A fence round the electronics of a rail robot needs a cover against dust and dripping water, 150 a year. Seen from above, with the robot's axis as origin and y to the back, the fence's outside runs through (92, 49), (-14, 49), (-14, -57.5), (-55, -57.5), (-55, -125), (-30, -135), (30, -135), (63, -125) and (92, -96), with 3 mm corners. At the back, hooks at x = 10 and 64 leave a slot 1.7 mm high over the rim, which ends 1.3 mm outside the fence. Two 2.9 mm tapping screws go in at (+-24, -130). The drive wheel dips to 4.4 mm above the rim, so the cover has to slide in from the front. Posts stand 2.2 mm outside the right wall.

With so little height under the wheel, the cover must be one flat sheet that slides into the hooks. I laser-cut it from 5052 aluminium and tumble the edges. It needs no bends and no tool.

The sheet is 1.5 mm thick. That leaves 0.2 mm in the hooks' slots, so it slides in without force and cannot rattle far, and nearly 3 mm below the wheel at its lowest.

It overhangs the fence by 1 mm all round, so that drips fall outside the wall and not into the cable notches below the rim. More would not fit: at the back the slots end 1.3 mm out, and on the right the posts stand 2.2 mm away.

Two 3.4 mm holes at the front take the screws. Their 0.5 mm of play allows for the position of the hooks, and the fitter removes only these two to open the box.

The part in OpenSCAD (millimetres):

```openscad
// Box lid.

$fn = 96;

CLEAR_3 = 3.4;
BOX_LEFT = -55;
BOX_RIGHT = 92;
BOX_FRONT = -135;
BOX_BACK = 49;
BOX_STEP = [-14, -57.5];  // it steps in round the travel motor and its belt
BOX_OUTLINE = [
    [BOX_RIGHT, BOX_BACK],
    [BOX_STEP[0], BOX_BACK],
    BOX_STEP,
    [BOX_LEFT, BOX_STEP[1]],
    [BOX_LEFT, -125],
    [-30, BOX_FRONT],
    [30, BOX_FRONT],
    [63, -125],
    [BOX_RIGHT, -96]
];
LID_T = 1.5;
LID_EAVES = 1;
LID_SCREWS = [[-24, -130], [24, -130]];
eps = 0.01;

module box_plan(outward) {
    r = 3 + outward;
    // rounds the outer corners and the inner one alike
    offset(r = -r)
        offset(r = 2 * r)
            offset(delta = -r)
                offset(delta = outward)
                    polygon(BOX_OUTLINE);
}

module lid() {
    difference() {
        linear_extrude(LID_T)
            box_plan(LID_EAVES);
        for (p = LID_SCREWS)
            translate([p[0], p[1], -eps])
                cylinder(d = CLEAR_3, h = LID_T + 2 * eps);
    }
}

lid();
```
